A 15.7 kg spool of welding wire turns on a level spindle beside a robot's turret. It must run freely when pulled, but not run on when the feeder stops.

Distances are from the spindle's mounting face.

- Mounting: four M8 x 25 screws on a 40 mm circle come through 10 mm of plate and cover.
- Spool: 50.5 mm bore, 103 mm wide. Its middle must stand 70.5 mm out, in line with the wire guide. The spool is plastic; the wire on it is live during welding.
- Drag: a felt washer (50.5 mm bore, 5 mm thick, squeezed to 4) lies on the spool's outer end, then a 2 mm steel plate. The plate has a 6.5 mm hole, 18.5 mm off the axis, by which it must be kept from turning.
- A hand nut with an M24x2 thread presses on the plate; its thread lies 133 to 149 mm out.
- The turret swings at up to 210°/s.
- 1,500 a year.

The spool's bore fixes the diameter at 50 mm, and at that size strength is no question. The spool's weight, 154 N, acts 51.5 mm from the shoulder; 7,900 N mm over a section modulus of 12,300 mm³ is under 1 MPa. So I choose 6061-T6 for low weight, turned from bar, with no coating. The plastic spool keeps the live wire off this metal; a wire basket spool would need an insulating adaptor.

A foot of 62 mm diameter and 19 mm length puts the spool's middle at 70.5 mm and gives it a shoulder to run against. Four M8 threads, 17 mm deep, enter from behind.

The 50 mm part is 105 mm long, 2 mm more than the spool, so its end also centres the felt. Beyond it the M24x2 thread runs to 149 mm and ends in a taper that finds the nut. In the step between them a 6 mm reamed hole, 8 mm deep and 18.5 mm off the axis, takes a dowel. It holds the plate, so the turning spool cannot unscrew the nut.

The part in CadQuery (millimetres):

```python
"""Spool spindle. It points along +Z, and its mounting face is at z = 175."""

import cadquery as cq

PITCH = {3: 0.5, 4: 0.7, 5: 0.8, 6: 1, 8: 1.25, 10: 1.5, 12: 1.75, 16: 2}
LEAD_IN = 0.5
COVER_T = 2

POST_Y, POST_T = 165, 8
DOWEL_D = 6
DOWEL_DEPTH = 8
SPOOL_Y = 194
SPOOL_W = 103
SPINDLE_D = 50
SPINDLE_BOLTS, SPINDLE_THREAD = (40, 4), 24
HOOD_T = 2


def tapped(d, depth):
    """What a blind tapped hole takes away, upward from the origin."""
    core, bottom = (d - PITCH[d]) / 2, depth + 3 * PITCH[d]
    points = [(0, 0), (d / 2, 0), (d / 2, depth), (core, depth), (core, bottom), (0, bottom + 0.36 * core)]
    return cq.Workplane("XZ").polyline(points).close().revolve(360, (0, 0, 0), (0, 1, 0)).val()


SPINDLE_FOOT, SPOOL_END, DRAG_T, DRAG_SQUEEZE = POST_Y + POST_T + HOOD_T, SPOOL_Y + SPOOL_W, 5, 1
SPINDLE_END, NUT_Y = SPOOL_END + 2, SPOOL_END + DRAG_T - DRAG_SQUEEZE + COVER_T
SPOOL_SPINDLE = [(0, SPINDLE_FOOT), (31, SPINDLE_FOOT), (31, SPOOL_Y), (SPINDLE_D / 2, SPOOL_Y), (SPINDLE_D / 2, SPINDLE_END - LEAD_IN),
                 (SPINDLE_D / 2 - LEAD_IN, SPINDLE_END), (SPINDLE_THREAD / 2, SPINDLE_END),
                 (SPINDLE_THREAD / 2, NUT_Y + 21), (SPINDLE_THREAD / 2 - 2, NUT_Y + 23), (0, NUT_Y + 23)]

pitch_d, count = SPINDLE_BOLTS
tap = tapped(8, 17)
SPINDLE_TAPS = (
    cq.Workplane("XY", origin=(0, 0, SPINDLE_FOOT))
    .polarArray(pitch_d / 2, 180 / count, 360, count)
    .eachpoint(lambda loc: tap.moved(loc))
)
DRAG_PIN = (
    cq.Workplane("XY", origin=(0, 0, SPINDLE_END))
    .moveTo(0, 18.5)
    .circle(DOWEL_D / 2)
    .extrude(-DOWEL_DEPTH)
)

spindle = (
    cq.Workplane("XZ")
    .polyline(SPOOL_SPINDLE)
    .close()
    .revolve(360, (0, 0, 0), (0, 1, 0))
    .cut(SPINDLE_TAPS)
    .cut(DRAG_PIN)
)

result = spindle
```
